- Limits a robot wheel's steering to ±98° by hitting the ends of a fixed track.
- Datum: top face of the steering bearing, and its axis.
- Inner ring, which turns with the wheel: 35 to 66 mm across, M4 threads every 45° on a 45 mm circle. They run right through; the screws that hold the wheel's leg fill seven of the eight from below, up to 8 mm under the top face.
- Outer ring, fixed: from 66 mm outward, with its top face at the same height. It must not be rubbed.
- A 30 mm neck rises through the middle.
- Fixed aluminium plate above: round pocket of 57 mm, ceiling at 6 mm. The track is 14 mm wide on a radius of 30 mm; the centres of its round ends lie at ±97.05°.
- Worst load: 100 N m when the steering drive runs into a stop.
- 160 a year; greased, inside a housing.

With 6 mm of height there is room for a flat plate and nothing else, so I laser-cut the cam from 5 mm S355 and zinc it. It is a ring of 30.2 x 56 mm with one round lug.

The lug's size follows from the angle. From 97.05° to 98° is 0.5 mm on a 30 mm radius, so a 13 mm lug in the 14 mm track touches at 98°. It reaches out to 36.5 mm, over the fixed outer ring. Its underside is therefore milled away by 0.5 mm from 28.5 mm outward.

The track's end presses on the lug at a lever of 30 mm, so 100 N m become 3.3 kN. At its root the lug is 12.4 mm wide, and over 4.5 mm of thickness that is a shear of about 60 MPa, which is easy for this steel.

Four countersunk M4 x 12 hold the ring, because raised heads would hit the ceiling. They reach 7 mm into the threads and end 1 mm short of the screws from below. Screws of 16 mm would run into those, and keep them from clamping the wheel's leg. The most loaded one takes about 1.8 kN of shear at the worst stop.

The part in FreeCAD (millimetres):

```python
"""Stop cam. Screwed on top of the bearing's inner ring; its lug meets the ends of the fixed plate's track.
Z counts from the floor, so the bearing's top face is at 258. The lug points to +Y, the middle of the track."""

import math
import FreeCAD as App
import Part
from FreeCAD import Vector

UP = Vector(0, 0, 1)
CLEAR = {3: 3.4, 4: 4.5, 5: 5.5, 6: 6.6, 8: 9, 10: 11}
SINK = 2.24  # ISO 10642 head, in diameters


def polar(circle, count, start=0):
    return [(circle / 2 * math.cos(a), circle / 2 * math.sin(a)) for a in (math.radians(start + 360 * k / count) for k in range(count))]


NECK_D = 30
RING_Z = (243, 258)
RING_THREADS = polar(45, 8)
CAM_D = 56
CAM_Z = (RING_Z[1], 263)
CAM_ARM = 30
CAM_LUG = 13
CAM_SCREWS, CAM_RELIEF = RING_THREADS[1::2], 0.5  # the lug's underside is relieved where it passes over the bearing's outer ring


def countersunk(places, z, d, depth):
    """Tools for countersunk holes going down from z."""
    corners = [(0, 0), (SINK * d, 0), (CLEAR[d], -(SINK * d - CLEAR[d]) / 2), (CLEAR[d], -depth), (0, -depth), (0, 0)]
    profile = Part.Face(Part.makePolygon([Vector(p[0] / 2, 0, p[1]) for p in corners]))
    tool = profile.revolve(Vector(0, 0, 0), UP, 360)
    return [tool.translated(Vector(x, y, z)) for x, y in places]


low, top = CAM_Z
height = top - low

cam = Part.makeCylinder(CAM_D / 2, height, Vector(0, 0, low))
cam = cam.cut(Part.makeCylinder((NECK_D + 0.2) / 2, height, Vector(0, 0, low)))
cam = cam.fuse(Part.makeCylinder(CAM_LUG / 2, height, Vector(0, CAM_ARM, low))).removeSplitter()

relief_y = CAM_D / 2 + CAM_RELIEF
cam = cam.cut(Part.makeBox(2 * CAM_LUG, CAM_ARM + CAM_LUG - relief_y, CAM_RELIEF, Vector(-CAM_LUG, relief_y, low)))

for tool in countersunk(CAM_SCREWS, top, 4, height):
    cam = cam.cut(tool)

result = cam.removeSplitter()
Part.show(result)
```
